A small camera gimbal hangs from four soft dampers by this piece, which holds its roll motor. From the point where the gimbal's axes cross (x left, y aft, z up), the dampers have 5 mm necks with 2 mm grooves starting at z = 22, on a 28 mm square centred at y = 14.5; the motor, 12 mm across and 6.5 mm long, has its back at y = 23, two M1.6 screws 6.8 mm apart across, a hollow shaft whose 2.8 mm bore passes eleven wires for the tilt motor and camera, and six crimped leads leaving 4.9 mm above its axis. The moving yoke begins at y = 16.5, sweeps a 19 mm radius and has a lug 4 mm high at x = 7.6, reaching y = 19, which must be stopped about 5° past ±45°; two 3 mm safety sleeves pass at (±15, 12) and must not touch in normal flight. All of it weighs 35 g and the motor gives 2 mN m, with 5,000 needed yearly.

The loads are tiny, but every gram changes how the dampers work. Moulded PA6-GF30 is light and stiff, and makes plate, hanger and stop in one piece.

The plate is 39 × 36 × 2 mm, to fit the damper grooves, with 5 mm holes. The safety sleeves pass through 5.6 mm holes, so they have 1.3 mm of play all round. A rear opening brings the wires down.

A 2 mm hanger drops to the motor's back, with countersunk holes for its screws and a hole that carries on the hollow shaft's bore. A 2.8 × 1.8 mm slot above passes the leads with their contacts already on. Round the motor, a 5.5 mm long shroud with a 12.3 mm bore centres it and ends 1 mm short of the yoke. A rib ties hanger and plate together.

The stop is a notch in the shroud, 67° to each side. The lug takes up about 17°, so roll ends near 50°. A front slide forms the shroud, which has 1° of draft for it, and a rear slide forms the hanger's holes.

The model, in CadQuery:

```python
"""Gimbal base. A plate on four dampers, and a hanger with a shroud that pilots the roll motor."""

import math
import cadquery as cq

DRAFT = 1  # degrees, on the mouldings' deep walls
LEAN = math.tan(math.radians(DRAFT))
BOX_Y = -131.5
BOSSES = [(-15, -2.5), (15, -2.5), (7, 15.2)]  # x, y from the plate's centre; the safety sleeves pass at the first two, and the third isn't used here
GIMBAL_Y = -146
GIMBAL_Z = 19
YOKE_BACK = 16.5
SERVO_D = 12
SERVO_H = 6.5
SERVO_BORE = 2.8
SERVO_BASE_PITCH = 6.8
LEAD_IN = 0.3
HANGER_T, HANGER_D, CRADLE_T, CRADLE_Z, SERVO_PLAY = 2, 16, 2, 41, 0.15
CRADLE_SIZE, CRADLE_BAY, CRADLE_KEEL = (39, 36), (16, 14), (20, 0.5)  # the keel (width, depth) under the plate is the draft of the mould's front slide
DAMPER_PITCH = 28
DAMPER_NECK = 5
KEEPER_HOLE = 5.6
ROLL_LUG, ROLL_NOTCH = (7.6, 2, 2.5, 4), 67  # radius, sizes; half the angle of its notch
ROLL_LEAD_Z = 4.9  # where the leads leave the roll motor's back, above its axis
ROLL_LEAD_SLOT = (2.8, 1.8)  # in the hanger: it passes the last crimped contact beside the other five wires

level, middle, face, r = CRADLE_Z - GIMBAL_Z, BOX_Y - GIMBAL_Y, YOKE_BACK + SERVO_H, HANGER_D / 2
back, front, shroud, flare = face + HANGER_T, middle - CRADLE_SIZE[1] / 2, SERVO_H - 1, LEAN * (level - r)

plate = (
    cq.Workplane("XY", origin=(0, middle, level))
    .rect(*CRADLE_SIZE)
    .extrude(CRADLE_T)
    .edges("|Z")
    .fillet(5)
)
keel = (
    cq.Workplane("YZ")
    .polyline([(front, level), (face, level), (face, level - CRADLE_KEEL[1])])
    .close()
    .extrude(CRADLE_KEEL[0] / 2, both=True)
)

under = (0, middle, level - CRADLE_KEEL[1])
depth = CRADLE_T + CRADLE_KEEL[1]
bays = (
    cq.Workplane("XY", origin=under)
    .pushPoints([(0, back + flare + CRADLE_BAY[1] / 2 - middle), (0, -DAMPER_PITCH / 2)])  # the wires come down through the rear bay
    .rect(*CRADLE_BAY)
    .extrude(depth)
    .edges("|Z")
    .fillet(4)
)
dampers = (
    cq.Workplane("XY", origin=under)
    .rarray(DAMPER_PITCH, DAMPER_PITCH, 2, 2)
    .circle(DAMPER_NECK / 2)
    .extrude(depth)
)
keepers = cq.Workplane("XY", origin=under).pushPoints(BOSSES[:2]).circle(KEEPER_HOLE / 2).extrude(depth)
plate = plate.union(keel).cut(bays).cut(dampers).cut(keepers)

hanger = (
    cq.Workplane("XZ", origin=(0, face, 0))
    .moveTo(-r, 0)
    .threePointArc((0, -r), (r, 0))
    .lineTo(r + LEAN * level, level)
    .lineTo(-r - LEAN * level, level)
    .close()
    .extrude(-HANGER_T - flare)
)
hanger = hanger.intersect(
    cq.Workplane("YZ")
    .polyline([(face, -r), (back, -r), (back, r), (back + flare, level), (face, level)])
    .close()
    .extrude(HANGER_D, both=True)
)

# the rib over the shroud
rib = (
    cq.Workplane("YZ")
    .polyline([(face, r - 1), (face, level), (face - 10, level), (face - 4, r - 1)])
    .close()
    .extrude(HANGER_T, both=True)
)
rib = rib.intersect(
    cq.Workplane("XZ", origin=(0, face, 0))
    .rect(0.8 * HANGER_T, 3 * level)
    .extrude(face / 2, taper=DRAFT)
)

seat, forward = cq.Vector(0, face, 0), cq.Vector(0, -1, 0)
bore = SERVO_D / 2 + SERVO_PLAY
ring = (
    cq.Workplane(obj=cq.Solid.makeCone(r, r - LEAN * shroud, shroud, seat, forward))
    .cut(cq.Workplane(obj=cq.Solid.makeCone(bore, bore + LEAN * shroud, shroud, seat, forward)))
    .faces("<Y")
    .edges(cq.selectors.RadiusNthSelector(0))
    .chamfer(LEAD_IN)
)
notch_h = ROLL_LUG[2] + 0.5
notch = (
    cq.Workplane("XY")
    .moveTo(r, YOKE_BACK + notch_h / 2)
    .rect(r, notch_h)
    .revolve(2 * ROLL_NOTCH, (0, 0, 0), (0, 1, 0))
    .rotate((0, 0, 0), (0, 1, 0), -ROLL_NOTCH)
)
ring = ring.cut(notch)

part = plate.union(hanger).union(ring).union(rib)
rear = cq.Workplane(cq.Plane(origin=(0, back, 0), xDir=(1, 0, 0), normal=(0, 1, 0)))
part = (
    part.copyWorkplane(rear)
    .pushPoints([(0, 0)])
    .hole(SERVO_BORE, HANGER_T)
    .pushPoints([(-SERVO_BASE_PITCH / 2, 0), (SERVO_BASE_PITCH / 2, 0)])
    .cskHole(1.8, 3, 90, HANGER_T)
)
lead_slot = (
    cq.Workplane("XZ", origin=(0, back, 0))
    .center(0, ROLL_LEAD_Z)
    .slot2D(*ROLL_LEAD_SLOT)
    .extrude(HANGER_T)
)

result = part.cut(lead_slot)
```
